The turning core of an outdoor camera head. Datum: pan axis and the fixed deck's underside; the deck is 2 mm thick.
- Two bearings, 14 mm outside and 4 wide, with undersides at 2.8 and 10.7. The part holds their outer rings under up to 1.32 N m of tilting load.
- Drive: pinion of 16 teeth, module 0.6, 20 degrees, shift 0.3, 14.4 from the axis at 180 degrees, from 2.4 to 8.9 up. Its shaft ends at 10. Reduction 4:1.
- Travel 255 degrees, then 2.5 more at each end to a fixed tab: 6 wide, radius 22.4 to 24.4, 8.5 high, at 80 degrees. Torque there 2 N m, from a hand on the camera.
- Infrared switch at 0 degrees: 3 mm slot at radius 14.3, from 1.5 to 5 up, to be blocked at mid-travel.
- Cap on top at 17.8: 17 mm spigot 2 deep, 1.3 mm key 1.8 deep at 0 degrees, three 2.9 mm screws at radius 19.5, at 60, 180 and 300 degrees, reaching 6.8 in, each sealed by a 3.5 x 1 O-ring.
- Housing bore radius 24.8.
- Four screw heads on the deck, at radius 21, reach 3.8 up; the part turns above them.
- 30,000 a year.

Gear, bearing seats, stops and switch vane must all agree with one axis, so they are one moulding. PBT-GF30 is stiff and holds its size outdoors, and in black it blocks infrared.

A web at 10.6 mm joins a central tube to the rim. The 64 internal teeth stand under it, outside a clear radius of 17.5 mm where the pinion's shaft end passes.

Moulded bores vary too much for a plain press fit. Each seat is therefore 14.1 mm with 16 small crush ribs that grip the ring by 0.06 mm. A shoulder between the seats locates both bearings.

Two lugs, 3 mm thick, reach radius 24.2. At 2 N m each takes about 86 N, 1.5 mm out from the rim: 129 N mm over 9.3 mm³ is 14 MPa. The vane spans 24 degrees and ends 0.6 mm above the deck.

Nine ribs stiffen the top. Three blind bosses take the screws, each with a seat 0.8 mm deep that squeezes its 1 mm O-ring.

The part in CadQuery (millimetres):

```python
"""Hub. A ribbed wheel: two bearing seats in its tube, the ring gear, the stop lugs and the zero vane under its web, three screw bosses on top."""

import math
import cadquery as cq

PAN_TRAVEL = 255
PAN_OVERRUN = 2.5  # from each end of the travel to the hard stop
INNER_DRAFT = 0.6  # ribs, bosses and bores
RIB = 1.3
PILOT = 2.3
DECK_Z = 48  # the deck's underside in the whole bracket, where CAP_TOP is measured too; all other heights here start from the deck's underside
MODULE, PRESSURE_ANGLE, SHIFT, BACKLASH = 0.6, 20, 0.3, 0.12
RING_TEETH = 64
RING_Z, RING_TOP = 4.4, 9.4
DECK_T = 2
STOP_ANGLE = 80
STOP_FACE = 24.4
STOP_W = 6
BEARING_OD = 14
BEARING_W = 4
LOWER_BEARING_Z, UPPER_BEARING_Z = 2.8, 10.7
VANE_R, VANE_Z, VANE_ARC = 14.3, 2.6, 24  # the vane is in the switch at the middle of the travel
HUB_R, HUB_RIM, HUB_RIB, HUB_RIB_COUNT = 21.9, 1.6, 1.5, 9
WEB_Z, WEB_T, WEB_R = 10.6, 1.8, 17.5  # within this radius it clears the motor's shaft
TUBE_R, NECK_R, SHOULDER_D = 8.55, 10, 12.6  # round the lower and the upper bearing, and between them
SEAT_D, SEAT_LEAD = 14.1, 0.3
CRUSH_D, CRUSH_COUNT, CRUSH = 0.5, 16, 0.03  # many fine ribs grip each outer ring and keep the tube round; the diameter over them is held to +-0.05
SPIGOT_D = 17
SPIGOT_PLAY = 0.1
KEY_H, KEY_PLAY = 1.8, 0.15  # a rib of the cap lies in a notch of the rim
HUB_BOSS, HUB_HOLE_DEPTH = 7.4, 7.4
SEAL_SEAT_D = 5.8
SEAL_SEAT_H = 0.8
LUG_R, LUG_T = 24.2, 3  # bears 2 N m from a hand on the camera
CAP_TOP = 68.5
CAP_T = 2.7
SCREW_R, SCREW_ANGLES = 19.5, (60, 180, 300)
HUB_TOP = CAP_TOP - CAP_T - DECK_Z


def run(height, angle):
    """How far a face leans over a height."""
    return height * math.tan(math.radians(angle))


def polar(radius, angle):
    return radius * math.cos(math.radians(angle)), radius * math.sin(math.radians(angle))


def rounded(corners):
    """A polygon of (x, y, corner radius)."""
    outline = cq.Sketch().face(cq.Wire.makePolygon([cq.Vector(x, y, 0) for x, y, _ in corners], close=True))
    for x, y, radius in corners:
        if radius:
            outline = outline.reset().vertices(cq.NearestToPointSelector((x, y, 0))).fillet(radius)
    return outline.reset()


def turned(corners):
    """A solid of revolution about Z from (radius, z, corner radius)."""
    return cq.Workplane("XZ").placeSketch(rounded(corners)).revolve(360, (0, 0, 0), (0, 1, 0))


def radial_rib(angle, inner, outer, z0, z1, thickness=RIB):
    """A drafted rib that stands on z0, of this thickness at its top."""
    grow = run(abs(z1 - z0), INNER_DRAFT)
    return (
        cq.Workplane(cq.Plane((0, 0, z0), (1, 0, 0), (0, 0, 1 if z1 > z0 else -1)))
        .center((inner + outer) / 2, 0)
        .rect(outer - inner + 2 * grow, thickness + 2 * grow)
        .extrude(abs(z1 - z0), taper=INNER_DRAFT)
        .rotate((0, 0, 0), (0, 0, 1), angle)
    )


def pilot_hole(depth, d=PILOT):
    """The cored hole for a tapping screw, down from its chamfered mouth at z = 0."""
    mouth = d / 2 + 0.04
    return turned([(0, 0, 0), (mouth + 0.3, 0, 0), (mouth, -0.3, 0), (mouth - run(depth, INNER_DRAFT), -depth, 0), (0, -depth, 0)])


def gear_outline(teeth, root, tip, thicker, z):
    """Involute teeth between two radii, the first on +X, this much thicker on the pitch circle than with no backlash."""
    pitch, pressure = MODULE * teeth / 2, math.radians(PRESSURE_ANGLE)
    base, thickness = pitch * math.cos(pressure), MODULE * (math.pi / 2 + 2 * SHIFT * math.tan(pressure)) + thicker

    def flank(side, turn):
        points = []
        for share in (0, 0.15, 0.4, 0.7, 1):
            radius = root + (tip - root) * share
            roll = math.acos(base / radius)
            angle = math.degrees(thickness / 2 / pitch + math.tan(pressure) - pressure - math.tan(roll) + roll)
            points.append(cq.Vector(*polar(radius, turn + side * angle), z))
        return points

    edges = []
    for k in range(teeth):
        rise, fall = flank(-1, 360 * k / teeth), flank(1, 360 * k / teeth)[::-1]
        following = flank(-1, 360 * ((k + 1) % teeth) / teeth)
        edges += [
            cq.Edge.makeSpline(rise),
            cq.Edge.makeLine(rise[-1], fall[0]),
            cq.Edge.makeSpline(fall),
            cq.Edge.makeLine(fall[-1], following[0]),
        ]
    return cq.Wire.assembleEdges(edges)


seat, bore, mouth, web_top = SEAT_D / 2, SHOULDER_D / 2, SPIGOT_D / 2 + SPIGOT_PLAY, WEB_Z + WEB_T
lower_top, upper_top = LOWER_BEARING_Z + BEARING_W, UPPER_BEARING_Z + BEARING_W
up, down = run(HUB_TOP - WEB_Z, INNER_DRAFT), run(WEB_Z - LOWER_BEARING_Z, INNER_DRAFT)
pitch, splay = MODULE * RING_TEETH / 2, run(RING_TOP - RING_Z, INNER_DRAFT)
lug_angle = PAN_TRAVEL / 2 + PAN_OVERRUN + math.degrees((LUG_T + STOP_W) / 2 / (STOP_FACE - DECK_T))
hub = turned([
    (seat + SEAT_LEAD, LOWER_BEARING_Z, 0), (TUBE_R - down, LOWER_BEARING_Z, 0), (TUBE_R, WEB_Z, 0.8), (WEB_R, WEB_Z, 0.4), (WEB_R + 0.1, RING_TOP, 0),
    (WEB_R + 0.8, RING_TOP, 0), (WEB_R + 0.8, RING_Z, 0), (HUB_R - down, RING_Z, 0), (HUB_R, WEB_Z, 0), (HUB_R - up, HUB_TOP, 0),
    (HUB_R - HUB_RIM + up, HUB_TOP, 0), (HUB_R - HUB_RIM, web_top, 0.6), (NECK_R + up, web_top, 0.8), (NECK_R, HUB_TOP, 0),
    (mouth + SEAT_LEAD, HUB_TOP, 0), (mouth, HUB_TOP - SEAT_LEAD, 0), (mouth - 0.05, upper_top + SEAT_LEAD, 0),
    (seat + SEAT_LEAD, upper_top + SEAT_LEAD, 0), (seat, upper_top, 0), (seat, UPPER_BEARING_Z, 0), (bore, UPPER_BEARING_Z, 0),
    (bore + 0.05, lower_top, 0), (seat, lower_top, 0), (seat, LOWER_BEARING_Z + SEAT_LEAD, 0),
])

# Ring gear: its gaps are the teeth of this outline, which widens downward for draft
gaps = cq.Solid.makeLoft(
    [gear_outline(RING_TEETH, pitch - MODULE * (1 - SHIFT) + grow, pitch + MODULE * (1.1 + SHIFT) + grow, BACKLASH / 2 + 2 * grow, z)
     for z, grow in ((RING_Z, splay), (RING_TOP, 0))],
    True,
)
hub = hub.cut(cq.Workplane(obj=gaps).cut(cq.Workplane("XY").circle(WEB_R).extrude(WEB_Z)))

# Crush ribs run from each seat's floor to a cone at its mouth
for floor, way in ((lower_top, -1), (UPPER_BEARING_Z, 1)):
    cone, tip = floor + way * (BEARING_W - 1), floor + way * (BEARING_W - SEAT_LEAD)
    crush_rib = turned([(0, floor, 0), (CRUSH_D / 2, floor, 0), (CRUSH_D / 2, cone, 0), (CRUSH_D / 4, tip, 0), (0, tip, 0)]).val()
    hub = hub.union(
        cq.Workplane("XY")
        .polarArray((BEARING_OD + CRUSH_D) / 2 - CRUSH, 0, 360, CRUSH_COUNT)
        .eachpoint(lambda loc: crush_rib.moved(loc))
    )

for k in range(HUB_RIB_COUNT):
    hub = hub.union(radial_rib(SCREW_ANGLES[0] + 360 * k / HUB_RIB_COUNT, NECK_R - 0.5, HUB_R - HUB_RIM / 2, web_top, HUB_TOP, HUB_RIB))
boss = turned([(0, WEB_Z, 0), (HUB_BOSS / 2 + up, WEB_Z, 0), (HUB_BOSS / 2, HUB_TOP, 0), (0, HUB_TOP, 0)])
seal_seat = cq.Workplane("XY", origin=(0, 0, HUB_TOP)).circle(SEAL_SEAT_D / 2).extrude(-SEAL_SEAT_H)
screw_hole = pilot_hole(HUB_HOLE_DEPTH - SEAL_SEAT_H).translate((0, 0, HUB_TOP - SEAL_SEAT_H))
for angle in SCREW_ANGLES:
    place = (*polar(SCREW_R, angle), 0)
    hub = hub.union(boss.translate(place)).cut(seal_seat.translate(place)).cut(screw_hole.translate(place))
hub = hub.cut(
    cq.Workplane("XY", origin=(HUB_R, 0, HUB_TOP))
    .rect(4 * HUB_RIM, RIB + 2 * KEY_PLAY)
    .extrude(-(KEY_H + 2 * KEY_PLAY))
)

for side in (1, -1):  # one of these meets the deck's tab beyond each end of the travel
    hub = hub.union(radial_rib(STOP_ANGLE + side * lug_angle, HUB_R - 0.8, LUG_R, WEB_Z, RING_Z, LUG_T))
vane = turned([(VANE_R - 0.7, WEB_Z, 0), (VANE_R - 0.5, VANE_Z, 0), (VANE_R + 0.5, VANE_Z, 0), (VANE_R + 0.7, WEB_Z, 0)])
hub = hub.union(vane.intersect(radial_rib(0, VANE_R - 2, VANE_R + 2, WEB_Z, VANE_Z, VANE_R * math.radians(VANE_ARC))))

result = hub
```
